- Holds a switch body on a 35 x 7.5 mm top-hat rail. A screwdriver must release it from below.
- Sizes run down from the rail's centre line and forward from the body's rear face, in mm.
- Rail: lower lip edge at 17.5 down, 1 thick, its back 4 forward.
- Guide: a channel 13.6 wide, floor 5 forward. Two lips, 2 thick and 10.4 apart, close its rear from 21 to 28 down.
- Spring: 4 outside, axis 2.8 forward, 20.6 to 34.6 down, 8 N. Its fixed peg, 3.8 wide, fills 34.6 to 37.6.
- Release travel: 3.6. A wall 40.4 to 42 down ends it and leaves 3 open at the rear.
- Load: about 150 N forward, half of a 300 N pull on the locked door.
- Dry cabinet; 50,000 a year.

The latch must take up the rail's play, hold 150 N and let go to a screwdriver. I mould it in acetal, which slides well on steel and nylon.

- **Nose:** a 14° wedge that reaches 1.2 mm behind the lip. The spring drives it in until it touches, so the body cannot rattle. At 150 N the wedge is pushed back with 150 x tan 14° = 37 N. The spring gives little more than 8 N and friction must hold the rest, which needs a test.
- **Ears:** 13 mm wide, they run in front of the guide lips. They are 7 mm long, so they clear the lips when the latch is put in further down and slid up.
- **Window:** 4.4 x 17 mm, for spring and peg. Its lower end meets the peg as the inner stop. With the nose against the rail, the ears bear on the guide lips 4.2 mm below the rail lip's edge, so the 2.8 mm bars beside the window see 150 x 4.2 / 18.9 = 33 MPa.
- **Tail:** 2.5 mm thick, it passes under the wall; the step to 4.5 mm stops the travel. Its 6 x 2 mm slot lies just outside the body.

The part in CadQuery (millimetres):

```python
"""Rail latch. Origin at the nose, on the spring's axis: 15.6 down and 2.8 forward when the latch is at its inner stop. y runs up, z forward."""

import cadquery as cq

WALL = 2
PLAY = 0.3
HEIGHT = 84
RAIL_FLOOR = 5
LUG_T = 2.8
SHROUD_WALL = 1.6
LATCH_W, LATCH_EARS, LATCH_LIP, LATCH_L, LATCH_TRAVEL = 10, 13, 7, 31.5, 3.6
LATCH_NOSE, LATCH_SEAT, LIP_Y, PEG_L = 15.6, 5, 24.5, 3
LATCH_SPRING = (0.6, 4, 12, 17, 14)


def block(w, h, z0, z1, y):
    """A straight wall or pocket."""
    return cq.Workplane("XY", origin=(0, y, z0)).rect(w, h).extrude(z1 - z0)


back, front, catch = PLAY - LUG_T, RAIL_FLOOR - LUG_T - 0.2, RAIL_FLOOR - 1.3 - LUG_T
shoulder = HEIGHT / 2 - SHROUD_WALL - LATCH_TRAVEL - LATCH_NOSE  # meets the wall that ends the travel
window = LATCH_SPRING[4] + PEG_L

# The nose is a wedge of 14 degrees, which the spring drives home behind the rail's lip
latch = (
    cq.Workplane("YZ")
    .polyline([(0, catch), (-2, catch + 0.5), (-2, front), (-shoulder, front), (-shoulder, 0), (-LATCH_L, 0),
               (-LATCH_L, back), (-3.4, back), (0, catch - 0.6)])
    .close()
    .extrude(LATCH_W / 2, both=True)
)
latch = (
    latch
    .union(block(LATCH_EARS, LATCH_LIP, WALL + 0.1 - LUG_T, front, LATCH_NOSE - LIP_Y))
    .cut(block(LATCH_SPRING[1] + 0.4, window, back, front, -LATCH_SEAT - window / 2))
    .cut(block(6, 2, back, 0, 3 - LATCH_L))  # for a screwdriver
)
peg = cq.Workplane("XZ", origin=(0, -LATCH_SEAT, 0)).circle(1.2).extrude(2, taper=8)

result = latch.union(peg)
```
